Your part ties a drone motor's aluminium cap to its bearings and centres the propeller. Heights are from the motor's mounting face.

Two bearings with 12 mm bores sit at 3 to 9 and 13 to 19 mm and must slide on for service. The cap has a 12.5 mm bore from 19 to 26.8, opening over a 0.3 mm chamfer into a recess 14.2 mm wide up to the propeller face at 28.15, which nothing may pass. The propeller's clamp plate has a 10 mm spigot, under 4 mm long. From below comes an M8 × 1 screw with its tip at 15.7; its 45° conical head is 11.8 mm wide at 3.0 and must not meet the shaft.

Thrust is 87 N upward from the cap and the screw's clamp 1.9 kN; propeller torque bypasses the shaft. Keep it light. Outdoors, 1,500 a year.

Bearings and propeller must share one axis, so the journal, cap seat and propeller register are ground in one holding after hardening. That and the weather suggest 420 stainless, turned, drilled and tapped while soft.

The journal is 11.99 mm, a sliding fit. Above it the seat grows to 12.54, which presses into the cap by 0.04. A 14 mm head, 1.2 thick, sits in the recess and takes the thrust. Under full clamp it bears on about 19 mm² of aluminium, or 100 MPa. Its top stays 0.15 below the propeller face.

The register is 4 mm deep and ground to 10.02, because pressing the shaft in closes it slightly. Below it a 9 mm bore saves weight and leaves a 1.5 mm journal wall. The M8 × 1 thread follows. The shaft stops at 4.0 mm with a 10.6 mm mouth, 0.4 clear of the screw's cone.

CAD program (CadQuery, mm):

```python
"""Shaft."""

from math import radians, tan
import cadquery as cq

LEAD_IN = 0.3
DRILL_POINT = 140
BEARING_BORE = 12
BEARING_W = 6
LOWER_BEARING_Z, SPACER_H = 3, 4
SPACER_Z = LOWER_BEARING_Z + BEARING_W
UPPER_BEARING_Z = SPACER_Z + SPACER_H
TUBE_TOP = UPPER_BEARING_Z + BEARING_W
JOURNAL_D = BEARING_BORE - 0.01
HEIGHT = 28.15
CAP_BORE = 12.5
SCREW_THREAD = 8
SHAFT_Z, SHAFT_MOUTH_D = LOWER_BEARING_Z + 1, 10.6  # ends 0.4 short of the screw's head, which so clamps the inner rings
SHAFT_PRESS, SHAFT_HEAD_D, SHAFT_HEAD_H = 0.04, 14, 1.2
HEAD_Z = HEIGHT - SHAFT_HEAD_H - 0.15
SHAFT_TOP, SHAFT_SEAT_Z = HEAD_Z + SHAFT_HEAD_H, TUBE_TOP + 0.3
SHAFT_BORE, SHAFT_BORE_DEPTH = 9, 13
REGISTER_CLOSURE = 0.02  # ground over size by what the press fit in the cap takes back
REGISTER_D, REGISTER_DEPTH = 10 + REGISTER_CLOSURE, 4  # 10 H8 once pressed, true to the journal: the clamp plate's spigot centres the propeller in it


def drill_tip(d):
    return d / 2 / tan(radians(DRILL_POINT / 2))


def half_section(*corners):
    """The section of a turned piece, from its (diameter, height) corners."""
    return cq.Workplane("XZ").polyline([(d / 2, z) for d, z in corners]).close()


c, seat_d, floor, step = LEAD_IN, CAP_BORE + SHAFT_PRESS, SHAFT_TOP - SHAFT_BORE_DEPTH, SHAFT_TOP - REGISTER_DEPTH
section = half_section(
    (SHAFT_MOUTH_D, SHAFT_Z), (JOURNAL_D - 2 * c, SHAFT_Z), (JOURNAL_D, SHAFT_Z + c),
    (JOURNAL_D, SHAFT_SEAT_Z), (seat_d, SHAFT_SEAT_Z + 2 * c), (seat_d, HEAD_Z),
    (SHAFT_HEAD_D, HEAD_Z), (SHAFT_HEAD_D, SHAFT_TOP - c), (SHAFT_HEAD_D - 2 * c, SHAFT_TOP),
    (REGISTER_D + 2 * c, SHAFT_TOP), (REGISTER_D, SHAFT_TOP - c), (REGISTER_D, step), (SHAFT_BORE, step), (SHAFT_BORE, floor),
    (SCREW_THREAD, floor - drill_tip(SHAFT_BORE - SCREW_THREAD)), (SCREW_THREAD, SHAFT_Z + (SHAFT_MOUTH_D - SCREW_THREAD) / 2))
shaft = section.revolve(360, (0, 0, 0), (0, 1, 0))

result = shaft
```
